The crank of a small pump turns behind an opening in its aluminium housing. Please design the cover that closes this opening, keeps fingers out and helps to shed heat. Service staff take it off and refit it.

It lies in a recess 192 wide, 120 high and 5.5 deep, with 3 mm corner radii, and should finish flush. Behind the recess is an opening 140 wide, centred and full height; over the middle 100 of the height it widens to the full 192, so the recess floor is only a ledge 26 wide and 10 high at each corner. From 3.5 mm behind that floor the opening is 119 high, and above and below the middle 100 only 127 wide. The nearest moving part is 19.5 mm behind the recess floor. No screws may show on the front. Instead, four M3 × 10 screws come vertically through the housing's 3 mm roof and floor, 57.5 mm either side of the middle and 5 mm behind the front face. The cover carries no load beyond handling. Yearly need: 1,500.

The screws enter from above and below, so the threads belong in the cover's top and bottom edges. That suits a profile extruded along the height: a boss 7 mm wide runs down the back at each screw line, and its sawn ends are tapped M3. A plain 3 mm plate would have no room for the thread.

The skin is 3 mm and the 14 vertical ribs 2.5 mm, which together fill the 5.5 mm recess. The bosses stand 3 mm behind the skin, inside the opening. Toward the sides the wall steps forward at the same 3 mm thickness, so the cover's edge is flush with the rib crests and the housing.

Cut to 191.5 × 119.5 mm, it has 0.25 mm of play all round and goes back in by hand. The corners are milled to 3 mm radius. 6063-T6 extrudes cleanly in walls this thin.

The part in CadQuery (millimetres):

```python
"""Front cover.

z runs up from mid-height and y toward the front; y = 0 is the skin's face, 2.5 behind the front face.
"""

import cadquery as cq

SIDES = (-1, 1)
PITCH = {3: 0.5, 4: 0.7, 5: 0.8, 6: 1, 8: 1.25}
SQUARE = 120
CASE_IN = 96
SKIN = 3
RIB_H, RIB_W, RIB_PITCH, RIBS = 2.5, 5, 11.5, 14
EDGE_RIB = 83
COVER_PLAY, COVER_R = 0.25, 3
COVER_W, COVER_H = 2 * (CASE_IN - COVER_PLAY), SQUARE - 2 * COVER_PLAY
COVER_SCREW_Y, COVER_SCREW_IN = 5 * RIB_PITCH, 5  # two screws above, and two below
COVER_THREAD = 9


def tapped(d, depth, pitch=None):
    """A threaded hole going down from z = 0, with its tap drill running on."""
    pitch = pitch or PITCH[d]
    core, end = (d - pitch) / 2, depth + 2.5 * pitch
    drill = cq.Workplane("XY").circle(core).extrude(-end)
    return cq.Workplane("XY").circle(d / 2).extrude(-depth).union(drill)


def ribs():
    """The cover's cooling ribs, standing on y = 0."""
    rib = cq.Sketch().trapezoid(RIB_W, RIB_H, 70).vertices(">Y").fillet(1.2).reset()
    return (
        cq.Workplane("XY", origin=(0, RIB_H / 2, 0))
        .rarray(RIB_PITCH, 1, RIBS, 1)
        .placeSketch(rib)
        .extrude(COVER_H / 2, both=True)
    )


edge = COVER_W / 2
boss = cq.Sketch().rect(7, 2 * SKIN).vertices().fillet(2).reset()

cover = (
    cq.Workplane("XY")
    .polyline([
        (0, -SKIN),
        (EDGE_RIB + 3.5, -SKIN),
        (EDGE_RIB + 4.5, RIB_H - SKIN),
        (edge, RIB_H - SKIN),
        (edge, RIB_H),
        (EDGE_RIB + 1, RIB_H),
        (EDGE_RIB, 0),
        (0, 0),
    ])
    .close()
    .extrude(COVER_H / 2, both=True)
    .mirror("YZ", union=True)
    .edges("|Y and (<X or >X)")
    .fillet(COVER_R)  # round corners
)

# screw boss
bosses = (
    cq.Workplane("XY")
    .pushPoints([(s * COVER_SCREW_Y, -SKIN) for s in SIDES])
    .placeSketch(boss)
    .extrude(COVER_H / 2, both=True)
)
cover = cover.union(bosses).union(ribs())

for s in SIDES:
    hole = tapped(3, COVER_THREAD).translate(
        (s * COVER_SCREW_Y, RIB_H - COVER_SCREW_IN, COVER_H / 2)
    )
    cover = cover.cut(hole).cut(hole.mirror("XY"))

result = cover
```
